- Task: holds a small servo motor in a robot's forearm and lets a fitter tighten its belt.
- Datum: the motor's axis; x along the forearm, z up.
- Motor: 40 mm square, pilot 30 mm across and 2.5 high, two M4 × 10 screws diagonally on a 46 mm circle, through a 6 mm flange.
- The motor hangs inward through a window that reaches from 21 mm below the axis to 21 above.
- Forearm: flat face under the window, two M4 threads 38 mm apart, 33 mm below the axis.
- A cover's rim leaves 23 mm above the axis.
- Belt pull: up to 140 N, about 10° off x, 18.5 mm out from the forearm's face.
- Adjustment: 2 mm each way along x.
- One plate on each side of the arm: 1,000 a year.

The motor needs a flat carrier that slides, so this is a laser-cut steel plate with its threads tapped in a jig. It is 4 mm thick. The motor's M4 × 10 screws pass the 6 mm flange and use exactly that much thread, which steel can bear and aluminium would bear less well.

A hole of 30.2 mm centres the motor's pilot. The two threads lie on the diagonal, clear of the plate's edges.

There is no room for screws above the window, so both fixings are below it. Their slots lie along x, 4 mm longer than a plain hole, which gives the 2 mm each way. The belt pulls almost along the slots, so moving the plate tightens it directly.

The plate is 56 × 61 mm and ends 21 mm above the axis, under the cover's rim. Turned half round about the vertical, the same plate also fits the other side of the arm. Zinc plating keeps rust off.

The model, in FreeCAD:

```python
"""Wrist motor plate, drawn lying flat: z is the motor's axis, y points up on the arm, and the forearm and the motor's flange bear on z = 0."""

import math
import FreeCAD as App
import Part
from FreeCAD import Vector

CLEAR = {3: 3.4, 4: 4.5, 5: 5.5, 6: 6.6, 8: 9, 10: 11, 12: 13.5}  # ISO 273 medium

# AC servo motor, 40 frame
SERVO_40_PILOT = (30, 2.5)  # diameter, height
SERVO_40_BOLTS = (46, 4, 2)  # circle, thread, count
WRIST_MOTOR_Z = 51  # height of the motor's axis above the forearm's own axis
WRIST_PLATE, WRIST_PLATE_SCREWS = (56, 4), (38, 18)  # width, thickness; spacing of the slots, and their height above the forearm's axis

BELT_TAKE_UP = 4  # length of the slots beyond their screws


def oblong(width, height, radius, thickness, u=0.0, v=0.0):
    """A plate with rounded corners, centred on (u, v)."""
    box = Part.makeBox(width, height, thickness, Vector(u - width / 2, v - height / 2, 0))
    corners = [e for e in box.Edges if e.BoundBox.ZLength > thickness / 2]
    return box.makeFillet(radius, corners)


def slot(x, y, length, width, thickness):
    """A slot along x; length is between the centres of its ends."""
    a, r = length / 2, width / 2
    p1, p2 = Vector(x - a, y - r, 0), Vector(x + a, y - r, 0)
    p3, p4 = Vector(x + a, y + r, 0), Vector(x - a, y + r, 0)
    wire = Part.Wire([
        Part.LineSegment(p1, p2).toShape(),
        Part.Arc(p2, Vector(x + a + r, y, 0), p3).toShape(),
        Part.LineSegment(p3, p4).toShape(),
        Part.Arc(p4, Vector(x - a - r, y, 0), p1).toShape(),
    ])
    tool = Part.Face(wire).extrude(Vector(0, 0, thickness + 2))
    return tool.translated(Vector(0, 0, -1))


def motor_plate_blank(pilot, bolts, edge, slots, thickness):
    """A motor plate about the motor's axis; it slides along x to tighten the belt."""
    blank = edge.cut(Part.makeCylinder(pilot[0] / 2 + 0.1, thickness + 2, Vector(0, 0, -1)))
    for x, y in slots:
        blank = blank.cut(slot(x, y, BELT_TAKE_UP, CLEAR[bolts[1]], thickness))
    return blank


width, thickness = WRIST_PLATE
drop = WRIST_MOTOR_Z - WRIST_PLATE_SCREWS[1]
plate = motor_plate_blank(
    SERVO_40_PILOT,
    SERVO_40_BOLTS,
    oblong(width, drop + 28, 4, thickness, 0, 7 - drop / 2),
    [(u * WRIST_PLATE_SCREWS[0] / 2, -drop) for u in (-1, 1)],
    thickness,
)

# motor screws, tapped through
diameter, thread, count = SERVO_40_BOLTS
for k in range(count):
    angle = math.radians(135 + 360 * k / count)
    spot = Vector(diameter / 2 * math.cos(angle), diameter / 2 * math.sin(angle), -1)
    plate = plate.cut(Part.makeCylinder(thread / 2, thickness + 2, spot))

result = plate
Part.show(result)
```
